A slotted crank on a dividing head is clamped to its shaft by one screw, which the user slackens to move the crank to another hole circle. The washer under that screw has to bridge the slot.

- At the crank's front face the slot is 10.35 mm wide. The flat zinc face around it is 22.5 mm wide.
- The shaft stands in the slot, its end 0.5 mm below that face. It is tapped M6, 9 mm deep.
- The screw is an M6 × 12 cap screw with a 10 mm head.
- Once clamped, the crank must not slide under about 100 N of hand force along the slot (estimated). With friction of 0.1 on its front and back, that needs a pull of 100 / (2 × 0.1) = 500 N. Expect users to tighten well beyond this.
- It works in coolant and is handled often.
- 2,000 pieces a year.

The screw's 10 mm head is narrower than the 10.35 mm slot, so all of its pull has to cross the gap through this washer. A common 12 mm washer would catch only 0.8 mm of zinc on each side. At 20 mm across, this one bears on 4.8 mm each side and still lies within the 22.5 mm flat.

It is 5 mm thick, since a thin washer would dish into the slot and press on the slot's edges. The 12 mm screw then still has 12 − 5 − 0.5 = 6.5 mm of thread in the shaft, more than its own diameter.

The hole is 6.6 mm, an easy fit on M6. The front edge has a 2 mm chamfer.

The part is round and plain, so it is turned from free-cutting bar and blackened.

The part in CadQuery (millimetres):

```python
"""Crank washer."""

import cadquery as cq

WASHER_D, WASHER_TOP_D, WASHER_T, WASHER_HOLE = 20, 16, 5, 6.6

result = (
    cq.Workplane("XY")
    .circle(WASHER_D / 2)
    .extrude(WASHER_T)
    .faces(">Z")
    .edges()
    .chamfer((WASHER_D - WASHER_TOP_D) / 2)
    .faces(">Z")
    .workplane()
    .hole(WASHER_HOLE)
)
```
